- Closes the rear of a small servo motor, over its encoder. Hose-proof (IP65), in air of -20 to 40 °C.
- Datum: the flat rear face of the encoder housing, on the shaft axis.
- That housing is 60 mm square with 10 x 10 mm corner reliefs, all radii 3 mm. The cover continues this outline.
- The encoder room opens in the face with a 50 mm round mouth. Its contents end 1.2 mm below the face.
- Four tapped M2.5 holes, 6 mm deep, lie 30.5 mm from the axis, the first 58° up from the right as seen from the rear, then every 90°.
- Four M3 screw heads lie 0.1 mm below the same face, in 6 mm round pockets 30.5 mm from the axis, the first 32° up from the right, then every 90°.
- A lead outlet 20.4 mm wide lies across the joint on top, 30 mm above the axis; nothing may stand higher there.
- It may add up to 10 mm to the motor's length.
- It carries no load beyond knocks and its own seal. 30,000 a year.

A flat lid with a good seal is all that is asked, so I keep it 3.5 mm thick. At this volume A380 die casting gives outline, recess and countersunk holes in one shot. Only the joint face, lip and seal groove are milled.

A lip of 49.4 mm enters the 50 mm mouth by 1.2 mm, with 0.3 mm of play all round, and guides the cover on. The countersunk screws centre it, as their holes leave them only 0.2 mm. The groove lies outside the lip, 2 mm wide and 1.15 mm deep, and squeezes a 1.5 mm O-ring by 23%. Its outer edge is at 27.5 mm radius, which leaves 1.4 mm of land before the screw holes, so the screws stay outside the seal. The pockets of the M3 heads reach in to 27.5 mm too, so they just meet the groove's edge; the middle of the ring bears 1 mm inside them.

Countersunk heads keep the rear flat. The inside is recessed by 1.5 mm, leaving a 2 mm wall and more air over the encoder. The sides have 2° of draft running inward to the rear, so they never rise above the housing under the lead outlet. Paint protects the outside.

CAD program (FreeCAD, mm):

```python
"""End cover."""

import math
import FreeCAD as App
import Part
from FreeCAD import Vector

FRAME = 60
RELIEF = 20  # from the axis to the walls of the corner reliefs
LOBE_R = 3
REAR_END = 87.5
LENGTH = 91
COVER_T = LENGTH - REAR_END
TIE_R, TIE_ANGLE = 30.5, 32  # the M3 screws at both ends of the housing
COVER_SCREW_ANGLE = 90 - TIE_ANGLE
STOCK = 0.5  # on cast faces that are machined
M2_5 = (2.5, 0.45, 2.05, 2.9)
GLAND_DEPTH = 1.15
GLAND_W = 2
COVER_LIP, COVER_LIP_R, COVER_RECESS, COVER_RING_R, COVER_SINK = 1.2, 24.7, 1.5, 26.5, 5.7


def outline(corners, place):
    """A flat wire through corners (u, v), or (u, v, radius) where they are rounded."""
    points = [place.multVec(Vector(c[0], c[1], 0)) for c in corners]
    count = len(points)
    bends = []
    for i, point in enumerate(points):
        if len(corners[i]) == 2:
            bends.append([point])
            continue
        radius = corners[i][2]
        back = (points[i - 1] - point).normalize()
        ahead = (points[(i + 1) % count] - point).normalize()
        half = back.getAngle(ahead) / 2
        reach = radius / math.tan(half)
        middle = point + (back + ahead).normalize() * (radius / math.sin(half) - radius)
        bends.append([point + back * reach, middle, point + ahead * reach])
    edges = []
    for i, bend in enumerate(bends):
        if len(bend) == 3:
            edges.append(Part.Arc(*bend).toShape())
        edges.append(Part.LineSegment(bend[-1], bends[(i + 1) % count][0]).toShape())
    return Part.Wire(edges)


def turned(corners):
    """Revolves a section of (radius, z) corners about z."""
    upright = App.Placement(Vector(0, 0, 0), App.Rotation(Vector(1, 0, 0), 90))
    return Part.Face(outline(corners, upright)).revolve(Vector(0, 0, 0), Vector(0, 0, 1), 360)


def body_corners(grow=0):
    """The body's section: a square whose corners are relieved for the mounting screws."""
    half, relief = FRAME / 2 + grow, RELIEF + grow
    quarter = [(half, relief, LOBE_R + grow), (relief, relief, LOBE_R - grow), (relief, half, LOBE_R + grow)]
    return [(c * x - s * y, s * x + c * y, r) for c, s in ((1, 0), (0, 1), (-1, 0), (0, -1)) for x, y, r in quarter]


def end_cover_casting():
    """As it leaves the die, which parts at its inner face."""
    lip = COVER_LIP_R
    draft = (COVER_T + STOCK) * math.tan(math.radians(2))
    bottom = outline(body_corners(), App.Placement(Vector(0, 0, -STOCK), App.Rotation()))
    top = outline(body_corners(-draft), App.Placement(Vector(0, 0, COVER_T), App.Rotation()))
    casting = Part.makeLoft([bottom, top], True, True)
    casting = casting.makeFillet(0.6, [e for e in casting.Edges if e.CenterOfMass.z > COVER_T - 0.01])
    casting = casting.fuse(turned([(0, -COVER_LIP), (lip + STOCK - 0.1, -COVER_LIP), (lip + STOCK, -STOCK),
                                   (0, -STOCK)])).removeSplitter()
    cuts = [turned([(0, -COVER_LIP), (lip - 1.6, -COVER_LIP), (lip - 1.9, COVER_RECESS, 1), (0, COVER_RECESS)])]
    sink = (COVER_SINK - M2_5[3]) / 2
    for i in range(4):
        angle = math.radians(COVER_SCREW_ANGLE + 90 * i)
        x, y = TIE_R * math.cos(angle), TIE_R * math.sin(angle)
        cuts.append(Part.makeCone(M2_5[3] / 2 + 0.2, M2_5[3] / 2, COVER_T + STOCK - sink, Vector(x, y, -STOCK)))
        cuts.append(Part.makeCone(M2_5[3] / 2, COVER_SINK / 2, sink, Vector(x, y, COVER_T - sink)))
    for tool in cuts:
        casting = casting.cut(tool)
    return casting


lip, inner, outer = COVER_LIP_R, COVER_RING_R - GLAND_W / 2, COVER_RING_R + GLAND_W / 2
cover = end_cover_casting().cut(
    turned([(lip, -COVER_LIP), (FRAME, -COVER_LIP), (FRAME, 0), (outer, 0), (outer, GLAND_DEPTH),
            (inner, GLAND_DEPTH), (inner, 0), (lip, 0)]))

result = cover.removeSplitter()
Part.show(result)
```
